In a switchboard, an outer phase must feed two 250 A breakers that lie left and right of the centre. This conductor joins the phase's bars to both; 10,000 a year. Measure from the middle of the gap between the phase's two bars, toward the centre, and from the plane of the breakers' backs.

- The gap is 10 mm wide. A second conductor fills the half nearer the centre, runs behind this one to just past the first terminal, and shares the load that far. Its bend has an outer radius of 10 mm.
- The bars start 34.5 mm behind the plane. An M6 square-neck bolt crosses them 47.5 mm behind it.
- M6 terminal screws stand at 47 and 131 mm. The second conductor has the first one's thread; nothing lies behind the other.
- The middle phase's bars, 78 to 100 mm along, also start 34.5 mm behind. Keep 25.4 mm of air to them.
- Like conductors of other phases run alongside, at 46 mm centres.

Beyond the first terminal this piece carries 250 A alone. Copper strip of 28 × 5 mm gives 140 mm² and 1.8 A/mm². Before that terminal two conductors share 500 A, so the figure is the same.

It is an L, pierced and cropped from strip and bent once. One leg fills its half of the gap and reaches 25 mm in between the bars, with a 6.5 mm square hole for the bolt. The bend's inner radius is 10 mm, so the second conductor nests in it and the two lie flat together. The long leg passes the middle phase with 34.5 − 5 = 29.5 mm of air.

The first terminal gets a clear hole of 6.6 mm. The far one is tapped M6 in the 5 mm strip, which saves a nut that nobody could hold.

Neighbouring straps are only 18 mm apart, less than bare metal may be. The piece is therefore epoxy coated, except at its joints and where the second conductor lies on it.

The part in build123d (millimetres):

```python
"""Large outer strap."""

from dataclasses import dataclass
from math import cos, radians, tan
from build123d import *

HEIGHT = 2286
COVER_T = 1.5
REBATE = 24
UNIT = 1.375 * 25.4  # mounting unit X
BARRIER_WALL = 2.5
PHASE_PITCH = 89
STRAP_T, STRAP_BOLT_Y, STRAP_END, SQUARE = 5, 168, 12, 6.5
SHOULDER_Z = 95
BREAKER_Y = REBATE + COVER_T + SHOULDER_Z  # the plane of their backs
END_Z = 80
LAP_PLAY = 0.2
STEM_T = 3
TERMINAL_X = -93
TERMINAL_HOLE = 6.6
LATCH_AT = (48, 67)
UNLATCH = 15
PADDLE_T = 3


@dataclass(frozen=True)
class Frame:
    """A breaker's sizes; the two on this strap are alike."""
    name: str
    amps: int
    rows: int
    units: int  # row height in mounting units
    handle_x: float  # from the board's centre line
    face: tuple  # X from, X to, width of what shows in the window
    escutcheon: tuple  # likewise
    grip: tuple  # thickness, width, radius of the handle's tip
    plug_at: tuple
    button: tuple  # X, Y, diameter
    centre_screw: tuple  # Y and thread of the row plate's middle screws
    width: float
    pitch: float
    shoulder_end: float
    load_end: float
    strap_w: float
    channel_w: float  # round the line terminal and its two vents
    chute_w: float
    load_w: float
    lug: tuple  # length, width, cable bore
    lug_top: float  # so far under the case's joint that 13 of creepage lie between it and the mounting screws
    mount: tuple  # thread, length, seat of the mounting screws
    ropes: int  # in each braid

    @property
    def poles(self):
        return (-self.pitch, 0, self.pitch)

    @property
    def walls(self):
        return (-self.pitch / 2, self.pitch / 2)

    @property
    def fins(self):
        end = (self.units * UNIT - BARRIER_WALL) / 2 - LAP_PLAY
        return (-end, *self.walls, end)

    @property
    def lug_x(self):
        return self.load_end - 5 - self.lug[0] / 2

    @property
    def case_screws(self):
        return [(x, y) for x in (TERMINAL_X, self.shoulder_end + 6) for y in self.walls]

    @property
    def button_travel(self):
        return unlatching(LATCH_AT[0] - self.button[0] - STEM_T / 2)


LARGE = Frame("Large", 250, rows=5, units=4, handle_x=135, face=(-43.5, 89.5, 121), escutcheon=(-42.5, 46, 46), grip=(14, 23, 77),
              plug_at=(65, 17), button=(34, 35, 10), centre_screw=(23, 3.5), width=138, pitch=46, shoulder_end=104, load_end=151,
              strap_w=28, channel_w=30.4, chute_w=35, load_w=22, lug=(28, 28, 19), lug_top=44, mount=(5, 90, END_Z), ropes=6)


def unlatching(lever):
    """The stroke of an edge that turns the latch by one of its arms, so far from the axis."""
    return lever * tan(radians(UNLATCH)) - PADDLE_T / 2 * (1 / cos(radians(UNLATCH)) - 1)


CUT, BOTH = Mode.SUBTRACT, (-1, 1)


def folded(points, t, plane=Plane.XY, radius=None):
    """The section of a folded sheet. The points run along one face, with the metal to their left; bends have one thickness inside unless given."""
    near, radius = [Vector(*p) for p in points], radius or t
    ways = [(b - a).normalized() for a, b in zip(near, near[1:])]
    lefts = [Vector(-w.Y, w.X) for w in ways]
    far = [p + (m + n) * (t / (1 + m.dot(n))) for p, m, n in zip(near, lefts[:1] + lefts, lefts + lefts[-1:])]
    with BuildSketch(plane) as section:
        Polygon(*near, *reversed(far), align=None)
        for k in range(1, len(ways)):
            inner, outer = (far[k], near[k]) if ways[k - 1].cross(ways[k]).Z > 0 else (near[k], far[k])
            fillet(section.vertices().sort_by_distance(inner)[0], radius)
            fillet(section.vertices().sort_by_distance(outer)[0], radius + t)
    return section.sketch


def circles(plane, spots, d):
    with BuildSketch(plane) as pattern:
        with Locations(*spots):
            Circle(d / 2)
    return pattern.sketch


def rectangles(plane, spots, w, h, radius=0):
    with BuildSketch(plane) as pattern:
        with Locations(*spots):
            RectangleRounded(w, h, radius) if radius else Rectangle(w, h)
    return pattern.sketch


def across(sketch, length, mode=Mode.ADD, draft=0):
    """Extrudes a sketch evenly to both sides of its plane."""
    extrude(sketch, amount=length / 2, both=True, taper=draft, mode=mode)


def pierce(sketch):
    """Cuts a sketch through all."""
    across(sketch, 2 * HEIGHT, CUT)


def branch_strap(f, side, reach, terminals, behind=0):
    """An L from the gap between a phase's bars to the line terminals. X runs from the middle of that gap toward the board's centre, Y across the poles, Z forward from the plane of the breakers' backs."""
    leg, bolt = (side - 1) * STRAP_T / 2, BREAKER_Y - STRAP_BOLT_Y
    with BuildPart() as strap:
        across(folded([(reach, -behind), (leg, -behind), (leg, bolt - STRAP_END)], STRAP_T, Plane.XZ, STRAP_T - leg), f.strap_w)
        pierce(rectangles(Plane.YZ, [(0, bolt)], SQUARE, SQUARE))
        for x, d in terminals:
            pierce(circles(Plane.XY, [(x, 0)], d))
    return strap.part


f = LARGE

near, far = (PHASE_PITCH + s * (f.handle_x + TERMINAL_X) for s in BOTH)

result = branch_strap(f, -1, far + STRAP_END, [(near, TERMINAL_HOLE), (far, 6)])
```
